Needed: an adapter between a size 23 stepper and the bearing block of a linear stage, 400 a year. Work from the screw's axis and the block's rear face, plus toward the motor. The motor is 56.4 square, with a 38.1 pilot 1.6 high, clear holes for #8 screws on a 47.14 square, and a 15 mm shaft. The block has #10-32 threads at ±19 across, 5.9 up, 11.5 deep, and 3.175 dowels at (-13.5, -5.1) and (11.5, 8.4) standing 4 out. A coupling 16 across reaches back to 7.4; its rear hub starts at 0.9, and a key must get to its clamp screw from below, 5.2 to the right and 4.15 back. The lead screw ends at -6.1. Shaft and screw must line up within 0.1. The motor weighs 0.65 kg and gives up to 0.9 N m. Stay within the motor's outline.

Thickness comes first. The shaft must stop short of the lead screw, so the plate has to exceed 15 - 6.1 = 8.9 mm; the pilot must clear the coupling, so it has to exceed 7.4 + 1.6 = 9.0. At 9.5 the gaps are 0.6 and 0.5, and the shaft still fills the hub.

I mill it from 6061-T6 and cut pilot seat, dowel holes and bolt square in one set-up, because the alignment rests on them. The seat is 38.15 across and 2 deep. A 19 mm bore passes the coupling.

The motor's #8-32 threads go right through. The two screws to the block lie partly under the pilot, so their counterbores go 7 mm deep and the heads stay below the seat's floor. A 5 mm hole from the bottom edge leads a key to the clamp screw. The plate is 55.4 square, just inside the motor, with 2 mm corner chamfers, and is anodised black.

CAD program (OpenSCAD, mm):

```openscad
// Motor plate. y = 0 is the block's rear face, x runs to the right as one looks toward the motor, and the screw's axis lies at z = 22.6.

$fn = 96;
eps = 0.01;

NO_8_D = 4.166;  // #8-32 UNC
NO_10_CLEAR = 5.2;  // #10-32 UNF
LEAD_IN = 0.3;  // chamfer on seats, shaft ends and edges
COUNTERBORE_D = 9;  // for a #10 cap screw
COUNTERBORE_DEEP = 5;
THRUST_WIDTH = 6;  // 706A, 30 degree contact, a matched pair face to face: 1040 N of thrust either way
AXIS_Z = 22.6;
DOWEL_D = 3.175;
DOWEL_FIT = 0.02;
BLOCK_L = 29.4;
LIP_T = 1.5;
PRELOAD_NUT_T = 3;
STACK_END = LIP_T + 2 * THRUST_WIDTH;  // end of the bearing pair; this and the coupling's places count from the block's front face
COUPLING_L = 20;
HUB_L = 6.5;
CLAMP_X = 5.2;
ACCESS_D = 5;
STUB_FROM = STACK_END + PRELOAD_NUT_T + LEAD_IN;  // the coupling stops on the stub's shoulder
CLAMP_Y = STUB_FROM + COUPLING_L - HUB_L / 2;
PLATE_W = 55.4;
PLATE_T = 9.5;
PLATE_CORNER = 2;
PILOT_SEAT_D = 38.15;  // for the NEMA 23 pilot
PILOT_SEAT_DEEP = 2;
PLATE_BORE = 19;  // round the coupling
PLATE_SCREW_X = 19;
PLATE_SCREW_Z = 28.5;
PLATE_DOWELS = [[-13.5, 17.5], [11.5, 31]];
MOTOR_PITCH = 47.14;

// Places (x, z) on a face at y that looks toward the block.
module front(y, spots) {
    for (p = spots) translate([p[0], y, p[1]]) rotate([90, 0, 0]) children();
}

// Places (x, z) on a face at y that looks toward the motor.
module rear(y, spots) {
    for (p = spots) translate([p[0], y, p[1]]) rotate([-90, 0, 0]) children();
}

function pair(x, z) = [[-x, z], [x, z]];

// Cutters go down from the face at z = 0.
module bore(d, deep) {
    translate([0, 0, -deep]) cylinder(h = deep + eps, d = d);
}

module through(d) {
    bore(d, PLATE_T + eps);
}

module countersink(d) {
    translate([0, 0, -d / 2]) cylinder(h = d / 2 + eps, r1 = 0, r2 = d / 2 + eps);
}

module outline() {
    hull() {
        square([PLATE_W, PLATE_W - 2 * PLATE_CORNER], center = true);
        square([PLATE_W - 2 * PLATE_CORNER, PLATE_W], center = true);
    }
}

module blank() {
    front(PLATE_T, [[0, AXIS_Z]]) hull() {
        linear_extrude(PLATE_T) offset(delta = -LEAD_IN) outline();
        translate([0, 0, LEAD_IN]) linear_extrude(PLATE_T - 2 * LEAD_IN) outline();
    }
}

module plate() {
    difference() {
        blank();

        rear(PLATE_T, [[0, AXIS_Z]]) {  // NEMA 23 pilot and bolt square
            through(PLATE_BORE);
            bore(PILOT_SEAT_D, PILOT_SEAT_DEEP);
            translate([0, 0, -LEAD_IN])
                cylinder(h = LEAD_IN + eps, r1 = PILOT_SEAT_D / 2, r2 = PILOT_SEAT_D / 2 + LEAD_IN + eps);
            for (x = [-1, 1], y = [-1, 1])
                translate([x * MOTOR_PITCH / 2, y * MOTOR_PITCH / 2, 0]) through(NO_8_D);
        }

        rear(PLATE_T, pair(PLATE_SCREW_X, PLATE_SCREW_Z)) {
            through(NO_10_CLEAR);
            bore(COUNTERBORE_D, PILOT_SEAT_DEEP + COUNTERBORE_DEEP);
        }

        front(0, PLATE_DOWELS) {
            through(DOWEL_D + DOWEL_FIT);
            countersink(DOWEL_D + 2 * LEAD_IN);
        }

        // a key reaches the coupling's rear clamp from below
        translate([CLAMP_X, CLAMP_Y - BLOCK_L, AXIS_Z - PLATE_W / 2 - eps])
            cylinder(h = PLATE_W / 2 + eps, d = ACCESS_D);
    }
}

plate();
```
